Under the middle of a toy quadcopter, one part holds the battery, closes the foam hull and clamps the four arms. Datum: centre axis, nose +y, z up from the ground.

- Cell: 25 × 43 × 9 mm, may swell 1 mm, swapped from the tail without tools.
- Booms: 4 mm square, undersides at z 40.5, on the diagonals from 19.8 mm outward. In a landing each inner end pushes down with 22 N.
- Frame above: bosses for 1.7 mm screws at (±19, ±12.5), ending at z 40.65; 1.8 mm pins at (22.5, 7) and (−22.5, −7), down to z 39.5.
- Hull: underside at z 42, with a 60 × 104 mm opening to cover. Rotor ducts of radius 74 at (±81.5, ±81.5) stay clear.
- The hull's screws, on the axes at radius 22.5, must be reachable from below.
- Two 1.5 mm supply leads come down behind the cell.
- Keep 25 mm above the ground.
- 50,000 a year.

A 1 mm plate, 66 × 120 mm and scalloped round the ducts, covers the hull's opening. Its raised rim meets the foam at z 42. The cage hangs from this plate, with its underside at z 28.

The cell rests on two straps joined by side rails, with 1 mm above it for swelling. A sprung tongue, 14 mm wide and 1.5 mm thick, hooks 2 mm behind it. That bends the ABS by about 1.3%, and a thumb tab releases it. A notch at the nose lets a fingertip push the cell out.

The booms' 22 N would bend a bare 1 mm plate, so a rib runs under each boom. A 6 mm lug round each screw head ties rib and rail together.

It is injection moulded without slides. Straps, notch and tongue lean 4° where the mould's halves shut against each other. Holes of 4.6 mm, and a slot in the tongue, let a driver through to the hull's screws.

The model, in FreeCAD:

```python
"""Battery cradle. Battery cage under a belly plate, which shuts the hull's bay, seats the foam and clamps the four booms in the frame's channels."""

import math
import FreeCAD as App
import Part
from FreeCAD import Vector

DRAFT = 1
ROOT_R = 0.25
CORNER_R = 0.5  # inside corners between moulded walls
SHUT_OFF = 4  # lean of the faces on which a mould's halves shut
HALF_PITCH = 81.5
CORNERS = [(-1, 1), (1, 1), (1, -1), (-1, -1)]  # front left, front right, rear right, rear left
HULL_Z = 42
NOTCH_R, NOTCH_L, NOTCH_PLAY = 37, 14, 0.2  # notches in the rim, in which the booms lie
FRAME_CLEAR = 1.9
BOOM, BOOM_Z = 4, 42.5
FRAME_CORNER_R = 34
POST_R = 22.5
CLAMP_X = 19
CLAMP_Y = 12.5
CLAMP_SCREWS = [(x * CLAMP_X, y * CLAMP_Y) for x, y in CORNERS]
DOWELS, DOWEL_D = [(22.5, 7), (-22.5, -7)], 1.8
CELL = (25, 43, 9)
CELL_PLAY = 0.4
CELL_SWELL = 1
BELLY, BELLY_R, BELLY_CORNER, BELLY_T = (66, 120), 75.5, 5, 1
CRADLE_TOP = BOOM_Z - BOOM / 2
CRADLE_Z = CRADLE_TOP - BELLY_T
CELL_Z = CRADLE_Z - CELL_SWELL - CELL[2]
CAGE_X, CAGE_Y = CELL[0] / 2 + CELL_PLAY, CELL[1] / 2 + CELL_PLAY
CAGE_WALL, CAGE_FLOOR = 1.2, 1.5
CAGE_Z = CELL_Z - CAGE_FLOOR
CAGE_H = CRADLE_Z - CAGE_Z
STRAPS, STRAP_RAMP = [(-3, 3), (8, CAGE_Y + CAGE_WALL)], (1.5, 0.7)  # from y, to y; length and depth of the lead-in
FINGER_NOTCH, FINGER_NOTCH_Y = 17, 13  # a fingertip pushes the cell out from the nose
RAIL_X, RAIL_H, RIB_END_H = CAGE_X + CAGE_WALL / 2, 6.5, 1.5  # rails beside the cell and ribs under the booms
LUG_D, LUG_H, LUG_WELL_D, LUG_WELL_EDGE = 6, 1.5, 3.8, 0.15  # a lug round each clamp screw's head ties it to rail and rib
TONGUE_WIDTH, TONGUE_END, TONGUE_GAP = 14, -31, 1  # sprung tongue with a thumb tab
HOOK_H = 2
HOOK_CREST = 1.2
HOOK_RAMP = 25
DRIVER_D = 4.6  # ways for the driver to the hull's screws
SUPPLY_WAY, SUPPLY_WAY_AT = (8, 5), (-17.8, -29.5)  # the supply leads come down beside the cell's way in

Z_AXIS = Vector(0, 0, 1)


def taper(height, angle=DRAFT):
    return height * math.tan(math.radians(angle))


def polar(r, angle, z=0):
    return Vector(r * math.cos(math.radians(angle)), r * math.sin(math.radians(angle)), z)


def ring_centres():
    return [(x * HALF_PITCH, y * HALF_PITCH) for x, y in CORNERS]


def edges_at(shape, z):
    """The edges whose centres lie at height z."""
    return [e for e in shape.Edges if abs(e.CenterOfMass.z - z) < 0.001]


def rounded(points, radii):
    """A closed wire through the points, with each corner rounded to its radius."""
    corners = []
    for i, (p, r) in enumerate(zip(points, radii)):
        back = (points[i - 1] - p).normalize()
        ahead = (points[(i + 1) % len(points)] - p).normalize()
        half = back.getAngle(ahead) / 2
        reach = r / math.tan(half)
        middle = p + (back + ahead).normalize() * (r / math.sin(half) - r)
        corners.append((p + back * reach, middle, p + ahead * reach))
    edges = []
    for i, (start, middle, end) in enumerate(corners):
        if radii[i]:
            edges.append(Part.Arc(start, middle, end).toShape())
        edges.append(Part.LineSegment(end, corners[(i + 1) % len(corners)][0]).toShape())
    return Part.Wire(edges)


def drafted(x, y, z0, z1, radii, draft=DRAFT):
    """A block over the ranges x and y at z0 that narrows toward z1, with its upright corners rounded."""
    wires = []
    for z, inset in ((z0, 0), (z1, taper(abs(z1 - z0), draft))):
        left, right = x[0] + inset, x[1] - inset
        rear, front = y[0] + inset, y[1] - inset
        points = [Vector(left, rear, z), Vector(right, rear, z), Vector(right, front, z), Vector(left, front, z)]
        wires.append(rounded(points, [r - inset if r else 0 for r in radii]))
    return Part.makeLoft(wires, True, True)


def across(section, half, radii=None):
    """A prism over a section in y and z, which reaches half to each side."""
    points = [Vector(-half, y, z) for y, z in section]
    wire = rounded(points, radii or [0] * len(points))
    return Part.Face(wire).extrude(Vector(2 * half, 0, 0))


def peg(d, z0, z1, tip, draft=DRAFT):
    """A round post of diameter d at z0 that narrows toward z1, where it has a chamfered tip."""
    end_r = d / 2 - taper(z1 - z0, draft)
    edge_r = end_r + tip * math.sin(math.radians(draft))
    edge_z = z1 - tip * math.cos(math.radians(draft))
    post = Part.makeCone(d / 2, edge_r, edge_z - z0, Vector(0, 0, z0))
    return post.fuse(Part.makeCone(edge_r, end_r - tip, z1 - edge_z, Vector(0, 0, edge_z)))


def between_ducts(width, length, duct_r, corner, z0, z1):
    """A plate about the centre, scalloped by the four ducts."""
    plate = Part.makeBox(width, length, z1 - z0, Vector(-width / 2, -length / 2, z0))
    plate = plate.cut([Part.makeCylinder(duct_r, z1 - z0 + 2, Vector(x, y, z0 - 1)) for x, y in ring_centres()])
    return plate.makeFillet(corner, edges_at(plate, (z0 + z1) / 2))


def cage_openings():
    """What lies open between the rails: the cell's way in, the gap between the straps, and the notch for a fingertip."""
    (rear, gap_start), (gap_end, _) = STRAPS
    half, lean = CAGE_X + taper(CAGE_H, 0.5), taper(CAGE_H, SHUT_OFF)
    reach = FRAME_CORNER_R
    section = [(-half - taper(CAGE_H), CAGE_Z), (half + taper(CAGE_H), CAGE_Z), (half, CRADLE_Z), (-half, CRADLE_Z)]
    wire = rounded([Vector(x, -reach, z) for x, z in section], [0, 0, CORNER_R, CORNER_R])
    ways = Part.Face(wire).extrude(Vector(0, 2 * reach, 0))
    ways = ways.fuse(Part.makeBox(2 * reach, 2 * reach, CAGE_H - RAIL_H, Vector(-reach, -reach, CAGE_Z))).removeSplitter()
    way_in = across([(-reach, CAGE_Z), (rear, CAGE_Z), (rear - lean, CRADLE_Z), (-reach, CRADLE_Z)], reach)
    gap = across([(gap_start, CAGE_Z), (gap_end, CAGE_Z), (gap_end - lean, CRADLE_Z), (gap_start + lean, CRADLE_Z)], reach)
    finger = drafted((-FINGER_NOTCH / 2, FINGER_NOTCH / 2), (FINGER_NOTCH_Y, FINGER_NOTCH_Y + CELL[1]), CAGE_Z, CRADLE_Z, [4] * 4, SHUT_OFF)
    return [ways.common(way_in), ways.common(gap), finger]


def cage_block():
    """The cage from outside, before it is opened, with a rib under each boom; the rear ribs funnel the cell in."""
    start, flare = RAIL_X * math.sqrt(2), taper(CAGE_H)
    rib = drafted((start - 2, FRAME_CORNER_R), (-CAGE_WALL / 2, CAGE_WALL / 2), CRADLE_Z, CRADLE_Z - RAIL_H, [0.4] * 4)
    slope = [(start + 3, CRADLE_Z - RAIL_H), (FRAME_CORNER_R, CRADLE_Z - RAIL_H), (FRAME_CORNER_R, CRADLE_Z - RIB_END_H)]
    wire = rounded([Vector(x, -CAGE_WALL, z) for x, z in slope], [0, 0, 0])
    rib = rib.cut(Part.Face(wire).extrude(Vector(0, 2 * CAGE_WALL, 0)))
    half, front_r = CAGE_X + CAGE_WALL + flare, CAGE_WALL + CORNER_R
    block = drafted((-half, half), (-RAIL_X, STRAPS[1][1] + flare), CRADLE_Z, CAGE_Z, [0, 0, front_r, front_r])
    return block.fuse([rib.rotated(Vector(), Z_AXIS, angle) for angle in (45, 135, 225, 315)]).removeSplitter()


def clamp_lugs():
    """Lugs under the belly plate, which lead a landing's load from the booms' ends to the clamp screws."""
    wires = []
    for r, z in ((LUG_D / 2, CRADLE_Z), (LUG_D / 2 - taper(LUG_H), CRADLE_Z - LUG_H)):
        screw = Vector(CLAMP_X, CLAMP_Y, z)
        flank, on_rib = screw + polar(r, 45), (CLAMP_X + CLAMP_Y) / 2 + r / math.sqrt(2)
        side = Vector(CLAMP_X, CLAMP_Y - r, z)
        lines = Part.makePolygon([flank, Vector(on_rib, on_rib, z), Vector(RAIL_X, RAIL_X, z), Vector(RAIL_X, CLAMP_Y - r, z), side])
        wires.append(Part.Wire(lines.Edges + [Part.Arc(side, screw + polar(r, -22.5), flank).toShape()]))
    lug = Part.makeLoft(wires, True, True)
    pair = [lug, lug.mirror(Vector(), Vector(0, 1, 0))]
    return pair + [each.mirror(Vector(), Vector(1, 0, 0)) for each in pair]


def cell_room():
    """Room for the cell, which opens upward through the belly plate."""
    room = drafted((-CAGE_X, CAGE_X), (STRAPS[0][0] - 2, CAGE_Y), CELL_Z, CRADLE_TOP, [CORNER_R + 0.2] * 4, -0.5)
    return room.makeFillet(CORNER_R, edges_at(room, CELL_Z))


def over_tongue():
    """The tongue's plan, from the rear strap to the thumb tab; it widens up to the window in the belly plate."""
    return drafted((-TONGUE_WIDTH / 2, TONGUE_WIDTH / 2), (TONGUE_END, STRAPS[0][1] - 1), CAGE_Z, CRADLE_Z, [3] * 4, -SHUT_OFF)


def cradle_tongue():
    # The cell slides in over the hook's ramp and crest; the tab is pulled down to let it out
    crest, root, top = -CAGE_Y - HOOK_CREST, STRAPS[0][0], CELL_Z + HOOK_H
    end = TONGUE_END - TONGUE_GAP
    section = [(root, CAGE_Z), (root, CELL_Z), (-CAGE_Y, CELL_Z), (-CAGE_Y, top), (crest, top), (crest - HOOK_H / math.tan(math.radians(HOOK_RAMP)), CELL_Z),
               (end, CELL_Z), (end, CAGE_Z)]
    tongue = across(section, TONGUE_WIDTH, [0, 0, ROOT_R, 0.4, 2, 0, 0, 0]).common(over_tongue())
    r, rear, front = DRIVER_D / 2, -POST_R, root - DRIVER_D
    slot = Part.Wire([
        Part.LineSegment(Vector(r, rear, CAGE_Z), Vector(r, front, CAGE_Z)).toShape(),
        Part.Arc(Vector(r, front, CAGE_Z), Vector(0, front + r, CAGE_Z), Vector(-r, front, CAGE_Z)).toShape(),
        Part.LineSegment(Vector(-r, front, CAGE_Z), Vector(-r, rear, CAGE_Z)).toShape(),
        Part.Arc(Vector(-r, rear, CAGE_Z), Vector(0, rear - r, CAGE_Z), Vector(r, rear, CAGE_Z)).toShape(),
    ])
    return tongue.cut(Part.Face(slot).extrude(Vector(0, 0, CAGE_FLOOR + HOOK_H)))


block, openings, room, tongue = cage_block(), cage_openings(), cell_room(), cradle_tongue()
lugs, well = clamp_lugs(), peg(LUG_WELL_D, CRADLE_Z - LUG_H, CRADLE_Z, tip=LUG_WELL_EDGE)
belly = between_ducts(*BELLY, BELLY_R, BELLY_CORNER, CRADLE_Z, HULL_Z)
inside = between_ducts(*[size - 2 * BELLY_T for size in BELLY], BELLY_R + BELLY_T, BELLY_CORNER - BELLY_T, CRADLE_TOP, HULL_Z)
front = STRAPS[1][0]

# Belly plate with its rim, notched for the booms
cradle = belly.makeFillet(BELLY_T, edges_at(belly, CRADLE_Z))
cradle = cradle.cut(inside.makeFillet(CORNER_R, edges_at(inside, CRADLE_TOP)))
notch_width = BOOM + 2 * NOTCH_PLAY
notch = Part.makeBox(NOTCH_L, notch_width, HULL_Z - CRADLE_TOP, Vector(NOTCH_R - NOTCH_L / 2, -notch_width / 2, CRADLE_TOP))
cradle = cradle.cut([notch.rotated(Vector(), Z_AXIS, angle) for angle in (45, 135, 225, 315)]).removeSplitter()

# Cage: two straps, tied by a rail on each side of the cell, and the lugs for the clamp screws
cradle = cradle.fuse([block] + lugs).removeSplitter()
underside = [f for f in cradle.Faces if abs(f.CenterOfMass.z - CRADLE_Z) < 0.01][0]
cage_outline = [w for w in underside.Wires if not w.isSame(underside.OuterWire)][0]
cradle = cradle.makeFillet(CORNER_R, cage_outline.Edges)
cradle = cradle.cut(openings).cut(room).removeSplitter()

# The plate is open above straps and tongue, and guides the cell on each side of that
window_x, window_y = TONGUE_WIDTH / 2 + TONGUE_GAP, TONGUE_END - TONGUE_GAP
window = drafted((-window_x, window_x), (window_y, window_y - TONGUE_END + 3), CRADLE_Z, CRADLE_TOP, [2] * 4, 0)
(supply_x, supply_y), (supply_w, supply_l) = SUPPLY_WAY_AT, SUPPLY_WAY
supply = drafted((supply_x - supply_w / 2, supply_x + supply_w / 2), (supply_y - supply_l / 2, supply_y + supply_l / 2), CRADLE_Z, CRADLE_TOP, [1] * 4, 0)
drivers = [Part.makeCylinder(DRIVER_D / 2, BELLY_T, polar(POST_R, angle, CRADLE_Z)) for angle in (0, 90, 180, 270)]
cradle = cradle.cut([window, supply] + drivers).removeSplitter()

# Lead-in on the front strap
length, depth = STRAP_RAMP
cradle = cradle.cut(across([(front + length, CELL_Z), (front - length, CELL_Z), (front - length, CELL_Z - 2 * depth)], CAGE_X - 2 * CORNER_R))

cradle = cradle.fuse(tongue).removeSplitter()
for x, y in CLAMP_SCREWS:
    cradle = cradle.cut(Part.makeCylinder(FRAME_CLEAR / 2, HULL_Z - CAGE_Z, Vector(x, y, CAGE_Z)))
    cradle = cradle.cut(well.translated(Vector(x, y, 0)))
for x, y in DOWELS:
    cradle = cradle.cut(Part.makeCylinder(DOWEL_D / 2 + 0.05, HULL_Z - CAGE_Z, Vector(x, y, CAGE_Z)))

result = cradle.removeSplitter()
Part.show(result)
```
